Three brackets hold a fence upright on a sliding saddle that clamps pallets sideways with up to 247 N, which a single bracket may have to take at the fence's top; the year's need is 120. The fence is 57 mm high and starts level with the saddle's top; two M5 screws come through it 16.5 and 40.5 mm up. From the fence's back, the saddle has M5 clearance holes at 45, 60, 75, 90 and 105 mm, reached from below, so that the fence can be reset in 15 mm steps, and its edge is at 30 mm; in front of that edge the bracket travels over a conveyor side plate whose top is 1 mm below the saddle's.

Two threads in the foot, 75 and 105 mm behind the fence, match the saddle's row. The bracket can therefore move 15 or 30 mm further in and still use two holes.

Clamping tips it backwards: 247 N × 57 mm = 14 N m. The foot bears as far back as 113 mm, 38 mm behind the front screw, which then pulls about 370 N. M5 threads drilled 15 mm deep in aluminium hold that comfortably.

The upright face is 61 mm high and starts 8 mm above the saddle. That step, over the first 30 mm, gives the nose 9 mm above the side plate. With the bracket reset further in, the foot overhangs the saddle's edge too, and clears the plate by only 1 mm. The top slopes down to the back, where height isn't needed.

Each is milled from 6061-T6, 12 mm thick, with 3.5 mm corner radii; the four threads are made in a jig.

The part in CadQuery (millimetres):

```python
"""Moving stay. The fence's back is x = 27 and the saddle's top is z = 109; the clamp closes toward -x."""

import cadquery as cq

MINI_BLOCK_H = 16
OUTER_TOP = 108
FENCE_Z = (OUTER_TOP + 1, 166)
FENCE_HOLE_PITCH = 24
STAY_T = 12
STAY_R = 3.5
FENCE_HOLE_Z = tuple((sum(FENCE_Z) + way * FENCE_HOLE_PITCH) / 2 for way in (-1, 1))
RIGHT_STAY, RIGHT_STAY_HOLES = [(27, 117), (57, 117), (57, 109), (144, 109), (144, 131), (73, 178), (27, 178)], (102, 132)
SADDLE_T = 10
PIER_H = 83
SADDLE_Z = PIER_H + MINI_BLOCK_H

stay = (
    cq.Workplane("XZ")
    .polyline(RIGHT_STAY)
    .close()
    .extrude(STAY_T / 2, both=True)
    .edges("|Y")
    .fillet(STAY_R)
)

# A hole of a thread's major diameter is tapped.
stay = (
    stay.copyWorkplane(cq.Workplane("YZ", origin=(RIGHT_STAY[0][0], 0, 0)))
    .pushPoints([(0, z) for z in FENCE_HOLE_Z])
    .circle(5 / 2)
    .cutBlind(15)
)
stay = (
    stay.copyWorkplane(cq.Workplane("XY", origin=(0, 0, SADDLE_Z + SADDLE_T)))
    .pushPoints([(x, 0) for x in RIGHT_STAY_HOLES])
    .circle(5 / 2)
    .cutBlind(15)
)

result = stay
```
